The stern fairing of a pool boat ends in a flat inward lip of 0.91 mm aluminium, and its upper half needs a closing plate. The lip is flat from 130 to 146 mm radius about the hull's axis, then rounds forward into the fairing. It has five 3.3 mm holes on a 138 mm radius, at 5, 47.5, 90, 132.5 and 175° from the horizontal. Below the plate, everything lower than 15 mm under the axis must stay open for a hand and a screwdriver. There is 20 mm of free depth ahead of the lip. The plate sees splashes and handling, and one is made a year.

Only splashes and hands load this plate, so it can be the same 0.91 mm aluminium 5052 as its neighbour, which also avoids a galvanic pair in pool water. It is laser-cut with a 146 mm radius and so covers the whole flat of the lip without standing out over the rounding. The five 3.3 mm holes take solid rivets and lie 8 mm inside the edge.

The straight lower edge would be floppy and sharp. I bend it forward into a lip 12 mm deep, 5 mm under the axis, well above the opening that must stay free. This lip is 240 mm wide, so its ends stay about 10 mm inside the fairing's 130 mm radius and the plate goes on straight from behind. The bend is smooth to a hand that reaches in, but alone it only moves the sheet's edge 12 mm forward, where raw 0.91 mm sheet with two square corners can cut a hand that is drawn back. So those two corners are rounded to 3 mm, and all the plate's edges are deburred on both faces after cutting, while it is still flat.

The part in CadQuery (millimetres):

```python
"""Transom, lying on its aft face: Y is up, Z is forward, and the hull's axis is at X = Y = 0."""

from math import cos, radians, sin, sqrt
import cadquery as cq

SKIN = 0.91
BEND_R = 2
RIVET_HOLE = 3.3
TRANSOM_R, TRANSOM_DROP, TRANSOM_LIP, TRANSOM_LIP_W = 146, 5, 12, 240
TRANSOM_RIVET_R, TRANSOM_RIVET_ANGLES = 138, [5, 47.5, 90, 132.5, 175]


def polar(r, angle):
    return r * cos(radians(angle)), r * sin(radians(angle))


TRANSOM_SPOTS = [polar(TRANSOM_RIVET_R, a) for a in TRANSOM_RIVET_ANGLES]

bend_y = BEND_R + SKIN - TRANSOM_DROP  # the straight edge, where the bend begins
half_w = sqrt(TRANSOM_R**2 - bend_y**2)

plate = (
    cq.Workplane("XY")
    .moveTo(half_w, bend_y)
    .threePointArc((0, TRANSOM_R), (-half_w, bend_y))
    .close()
    .extrude(SKIN)
    .edges("|Z")
    .fillet(3)
    .faces(">Z")
    .workplane(origin=(0, 0, 0))
    .pushPoints(TRANSOM_SPOTS)
    .hole(RIVET_HOLE)
)

# a lip stiffens the straight edge
lip = (
    cq.Workplane("YZ")
    .moveTo(0, 0)
    .lineTo(bend_y, 0)
    .tangentArcPoint((-TRANSOM_DROP, BEND_R + SKIN), relative=False)
    .lineTo(-TRANSOM_DROP, TRANSOM_LIP)
    .lineTo(SKIN - TRANSOM_DROP, TRANSOM_LIP)
    .lineTo(SKIN - TRANSOM_DROP, BEND_R + SKIN)
    .tangentArcPoint((bend_y, SKIN), relative=False)
    .lineTo(0, SKIN)
    .close()
    .extrude(TRANSOM_LIP_W / 2, both=True)
    .edges("|Y and >Z")
    .fillet(3)  # the lip's free corners, which a hand can meet; all edges are deburred
)

result = plate.union(lip)
```
